This upright wall joins the two decks of a drone's frame beside the parachute, and takes half the parachute's pull: 1,750 N upward. It should be light. Positions run lengthwise from the aircraft's centre, rear positive; heights are from the arm plane.

- Lower deck: top face at −67.5, 2 mm thick. Upper deck: underside at 49, 1.5 mm thick. Both have slots 20.4 × 2 mm at −200, −90 and 20.
- Front bulkhead: rear face at −240, 3 mm thick. Rear bulkhead: front face at 52, 1.5 mm thick. Each has an upright slot 20.4 mm high, centred at height −10.
- Parachute lug: 20 mm wide, flat on the wall at −45, with M4 screws at heights 2, 18 and 34.

We build 100 aircraft a year with two walls each.

The parachute's pull decides this wall; in ordinary flight it only keeps the decks apart and in shear. A flat laser-cut sheet of 6061-T6, 1.5 mm thick, is enough.

The sheet fills the 116.5 mm between the decks. Three 20 mm tabs enter each deck, and one tab at each end enters a bulkhead, so the frame locates itself while its glue sets.

Three large windows save weight. Each keeps a 9 mm diagonal, which carries shear between the decks. Between the second and third window I leave a solid band 26 mm wide for the lug. Across a screw hole it has (26 − 4.1) × 1.5 = 33 mm², so even the whole 1,750 N gives 53 MPa. Shared over three M4 screws, the bearing pressure is 1,750 / (3 × 4 × 1.5) = 97 MPa. The holes are a close 4.1 mm, so that the screws take up load together.

The model, in CadQuery:

```python
"""Inner wall, drawn lying flat: x runs to the aircraft's rear, y is the height, and z the sheet's thickness."""

import math
import cadquery as cq

SKIN = 1.5
BELLY_Z = -71
BRIDLE_Y = -45
BRIDLE_SCREW_Z = (2, 18, 34)
PLATE_T = 2
WEB_T = 1.5
FACE_T = 3
LOWER_Z = BELLY_Z + SKIN  # underside of the lower deck
FLOOR_Z = LOWER_Z + PLATE_T
UPPER_Z = 49  # underside of the upper deck
DECK_FRONT_Y = -240
BULKHEAD_Y = 52
TAB_L = 20
TAB_PLAY = 0.2
END_TAB_Z = -10
WINDOW_R = 8
BRACE_W = 9
INNER_TABS = (-200, -90, 20)
INNER_WALL_WINDOWS = [(-228, -148, -55, 37, 1), (-138, -58, -55, 37, 1), (-32, 40, -55, 37, -1)]
M4_CLOSE = 4.1

WALL_MIDDLE, WALL_H = (FLOOR_Z + UPPER_Z) / 2, UPPER_Z - FLOOR_Z


def braced_window(left, right, low, high, way):
    """A rounded window, parted into two triangles by a brace."""
    width, height = right - left, high - low
    brace = (
        cq.Workplane("XY")
        .rect(width + height, BRACE_W)
        .extrude(WEB_T)
        .rotate((0, 0, 0), (0, 0, 1), way * math.degrees(math.atan2(height, width)))
    )
    return (
        cq.Workplane("XY")
        .rect(width, height)
        .extrude(WEB_T)
        .cut(brace)
        .edges("|Z")
        .fillet(WINDOW_R / 2)
        .translate(((left + right) / 2, (low + high) / 2, 0))
    )


# A wall between the decks, with a tab into each at every place; its ends have tabs into other walls
start, end = DECK_FRONT_Y - (FACE_T - TAB_PLAY), BULKHEAD_Y + WEB_T
wall = (
    cq.Workplane("XY")
    .moveTo((DECK_FRONT_Y + BULKHEAD_Y) / 2, WALL_MIDDLE)
    .rect(BULKHEAD_Y - DECK_FRONT_Y, WALL_H)
    .extrude(WEB_T)
    .pushPoints([(at, WALL_MIDDLE) for at in INNER_TABS])
    .rect(TAB_L, WALL_H + 2 * WEB_T)
    .extrude(WEB_T)
    .pushPoints([((start + end) / 2, END_TAB_Z)])
    .rect(end - start, TAB_L)
    .extrude(WEB_T)
    .pushPoints([(BRIDLE_Y, z) for z in BRIDLE_SCREW_Z])
    .circle(M4_CLOSE / 2)
    .cutThruAll()
)

for window in INNER_WALL_WINDOWS:
    wall = wall.cut(braced_window(*window))

result = wall
```
